Ten idler gears in each crawler run on fixed pins between the aluminium hull and a gear case. Please design the pin; that is 800 a year.

All distances are outward from the hull's flank. The flank has a reamed hole 10 mm in diameter and 9 mm deep. The idler's ball bearing, 10 × 26 × 8, must stand from 2 to 10 mm; only its inner ring may be touched, which is about 15 mm across. The case has a 10.05 mm socket for the pin's end, open at 10.1 and closed at 12.5 mm.

The two neighbouring gears push the idler the same way with up to 838 N each. The load reverses. The pin sits in greased nitrogen, and the idler and bearing are put on after it is in the hull.

Two tooth forces of 838 N add up to 1.68 kN, 6 mm out from the flank. If the case gave no support at all, a 10 mm pin would see 1,676 × 6 = 10 N m, or about 100 MPa. Stainless 303 carries that and turns well from bar.

The inner 8 mm is 0.04 mm over the hole and is pressed in, with 1 mm left behind it. A 13.5 mm collar, 2 mm thick, stops it at the flank and sets the bearing's distance. It is smaller than the inner ring, so it can't rub on the outer one.

The bearing's journal is 10.01 mm, a light press. It ends 11.5 mm out, so the tip enters the case's socket with 0.04 mm of play and steadies the pin without touching the bottom. Both ends have 0.5 mm chamfers to lead them in.

The model, in build123d:

```python
"""Idler pin."""

from build123d import *

LEAD = 0.5  # lead-in chamfer
SEAT = 0.01  # a journal over its bearing's bore, k5
TIGHT = 0.04
CASE_POCKET = 12
IDLER_PIN_D = 10
IDLER_PIN_IN = 8
IDLER_COLLAR = 2


def section(*corners):
    """Half section of a round piece, from corners (diameter, z) or (diameter, z, chamfer)."""
    points = [Vector(c[0] / 2, 0, c[1]) for c in corners]
    outline = []
    for k, (corner, here) in enumerate(zip(corners, points)):
        neighbours = (points[k - 1], points[(k + 1) % len(points)])
        outline += [here + (p - here).normalized() * corner[2] for p in neighbours] if len(corner) > 2 else [here]
    return Face(Wire.make_polygon(outline))


end = CASE_POCKET - 0.5
with BuildPart() as pin:
    revolve(section((0, -IDLER_PIN_IN), (IDLER_PIN_D + TIGHT, -IDLER_PIN_IN, LEAD), (IDLER_PIN_D + TIGHT, 0), (13.5, 0), (13.5, IDLER_COLLAR),
                    (IDLER_PIN_D + SEAT, IDLER_COLLAR), (IDLER_PIN_D + SEAT, end, LEAD), (0, end)), Axis.Z)

result = pin.part
```
